- Drives a slide's ball screw from a small gearmotor.
- Datum: the motor shaft's axis and the gear's back face.
- Shaft 3 mm, with a flat 1.2 mm from the axis.
- Mate: 34 teeth, module 0.5, 20°, 3.5 mm wide, its axis 19.5 mm away. The screw must turn faster than the motor.
- Motor gives 0.06 N m at 1,160 rpm and reverses often.
- The nearest wall stands 12 mm from the axis. Up to 4 mm from the back face the room is wide; from there to 10.5 mm it is a well 11 mm across.
- An access hole for a hex key points at the axis, 6.5 mm above the back face.
- 400 a year, in a dry gear room under a lid.

Centre distance and mate leave only one answer: 2 × 19.5/0.5 - 34 = 44 teeth. The tips then lie at 11.5 mm, 0.5 mm inside the nearest wall.

The load is tiny. 0.06/0.011 = 5.5 N on a 3.5 mm face is about 8 MPa at the tooth root, so brass will do. It turns and hobs cleanly and runs quietly without much grease. The teeth are thinned by 0.04 mm for backlash, kept small because the slide reverses all the time.

A hub 10 mm across and 6 mm long stands in the well. It carries an M3 set screw at 6.5 mm, in line with the access hole, which bears on the shaft's flat. The hub's 3.5 mm wall gives that screw enough thread.

CAD program (CadQuery, mm):

```python
"""Motor gear."""

import math
import cadquery as cq


def polar(radius, angle, origin=(0, 0)):
    return (origin[0] + radius * math.cos(math.radians(angle)), origin[1] + radius * math.sin(math.radians(angle)))


HUB_SCREW_Z = 71
SLIDE_MODULE = 0.5
SLIDE_BACKLASH = 0.04
MOTOR_GEAR_TEETH = 44
SLIDE_GEAR_BACK, SLIDE_GEAR_W, SLIDE_GEAR_L, SLIDE_HUB_R = 64.5, 3.5, 9.5, 5


def gear_outline(module, teeth, backlash):
    """Involute teeth of 20 degrees with full round roots; one points along +x."""
    pitch_r = module * teeth / 2
    base_r = pitch_r * math.cos(math.radians(20))

    def involute(radius):
        pressure = math.acos(min(base_r / radius, 1))
        return math.tan(pressure) - pressure

    def flank(radius, tooth, side):
        half = (math.pi * module / 2 - backlash) / (2 * pitch_r) + involute(pitch_r) - involute(radius)
        return polar(radius, 360 * tooth / teeth + side * math.degrees(half))

    radii = (pitch_r - module, pitch_r, pitch_r + module)
    outline = cq.Workplane("XY").moveTo(*flank(radii[0], 0, -1))
    for tooth in range(teeth):
        rising, falling = [flank(r, tooth, -1) for r in radii], [flank(r, tooth, 1) for r in reversed(radii)]
        root = polar(pitch_r - 1.25 * module, 360 * (tooth + 0.5) / teeth)
        outline = (
            outline.threePointArc(rising[1], rising[2])
            .lineTo(*falling[0])
            .threePointArc(falling[1], falling[2])
            .threePointArc(root, flank(radii[0], (tooth + 1) % teeth, -1))
        )
    return outline.close()


def slide_gear(teeth, bore, turned):
    """Its set screw stands at the angle turned from +x."""
    screw_plane = cq.Plane(
        origin=(0, 0, HUB_SCREW_Z - SLIDE_GEAR_BACK), xDir=(0, 0, 1), normal=(*polar(1, turned), 0)
    )
    set_screw = cq.Workplane(screw_plane).circle(3 / 2).extrude(SLIDE_HUB_R)
    return (
        gear_outline(SLIDE_MODULE, teeth, SLIDE_BACKLASH)
        .extrude(SLIDE_GEAR_W)
        .faces(">Z")
        .workplane(origin=(0, 0, SLIDE_GEAR_W))
        .circle(SLIDE_HUB_R)
        .extrude(SLIDE_GEAR_L - SLIDE_GEAR_W)
        .faces(">Z")
        .workplane(origin=(0, 0, SLIDE_GEAR_L))
        .hole(bore)
        .cut(set_screw)
    )


result = slide_gear(MOTOR_GEAR_TEETH, 3, 0)
```
